The plastic hat round a seismometer's glass sphere has a flange at its equator. A frame below the flange has to stiffen it and keep four legs in place.

From the hat's centre axis:
- The hat is a Ø460 ball with a 4 mm fillet under the flange, and must drop through from above.
- The flange is an octagon, 540 mm across X and Y and 509 mm across the diagonals; the frame must not stand out beyond it.
- Four M8 leg rods at X ±247, Y ±66.
- Four M8 flange bolts at X ±66, Y ±247.
- Four more M8 places for accessories, at 247 mm on the axes.
- The leg rods are clamped hard against the frame, each between a steel sleeve Ø15.9 below it and a steel bush Ø12.7 that stands on it and passes through the flange, 10 mm thick.
- On a hard landing each leg can pull down with 1.5 kN.
- Repeated dives in sea water; the frame comes back each time and adds to the weight that must float, so keep it light.
- 30 a year.

Everything happens in one plane, so the frame is a flat plate cut by laser with all twelve Ø9 holes. That fixes the legs' spacing without a jig. It is 316 because it is used again and again in sea water, and 6.35 mm thick. With the bushes through the flange, the legs clamp on steel and not on the hat's plastic.

The bore is 470 mm: 5 mm of room round the Ø460 ball, just enough for the fillet under the flange. The outline follows the flange's octagon 5 mm inside its edge, so the plastic and not a steel corner meets the ship's side.

What is left is a ring 30 mm wide at the accessory holes, 39 mm at the legs and bolts and 14.6 mm at the diagonals, about 2.2 kg. The diagonals are thin. Each leg stands only 26 mm outside the hat's wall, so its pull has a short way through the flange; whether plate and plastic bear 1.5 kN there is to be load tested.

The part in FreeCAD (millimetres):

```python
"""Carrier frame."""

from math import radians, tan

import FreeCAD as App
import Part
from FreeCAD import Vector

CLEAR = {3: 3.4, 4: 4.5, 5: 5.5, 6: 6.6, 8: 9, 12: 13.5}
LEG_X, LEG_Y = 247, 66  # of the leg rods; the same pattern, turned, holds the four flange bolts
FLANGE_W, FLANGE_SIDE, FLANGE_CORNER = 540, 180, 12
FRAME_T, FRAME_INSET, FRAME_BORE = 6.35, 5, 470
FLANGE_BOLTS = [(i * LEG_Y, j * LEG_X) for j in (-1, 1) for i in (-1, 1)]
SPARE_HOLES = [(LEG_X, 0), (0, LEG_X), (-LEG_X, 0), (0, -LEG_X)]
LEGS = [(i * LEG_X, j * LEG_Y) for i in (-1, 1) for j in (-1, 1)]


def octagon(inset=0):
    a, b = FLANGE_W / 2 - inset, FLANGE_SIDE / 2 - inset * tan(radians(22.5))
    points = [(a, -b), (a, b), (b, a), (-b, a), (-a, b), (-a, -b), (-b, -a), (b, -a)]
    return Part.Face(Part.makePolygon([Vector(x, y, 0) for x, y in points + points[:1]]))


frame = octagon(FRAME_INSET).extrude(Vector(0, 0, FRAME_T))
corners = [e for e in frame.Edges if e.BoundBox.ZLength > FRAME_T / 2]
frame = frame.makeFillet(FLANGE_CORNER, corners)

holes = [Part.makeCylinder(FRAME_BORE / 2, FRAME_T + 2, Vector(0, 0, -1))]
for x, y in FLANGE_BOLTS + LEGS + SPARE_HOLES:
    holes.append(Part.makeCylinder(CLEAR[8] / 2, FRAME_T + 2, Vector(x, y, -1)))
frame = frame.cut(holes)

result = frame
Part.show(result)
```
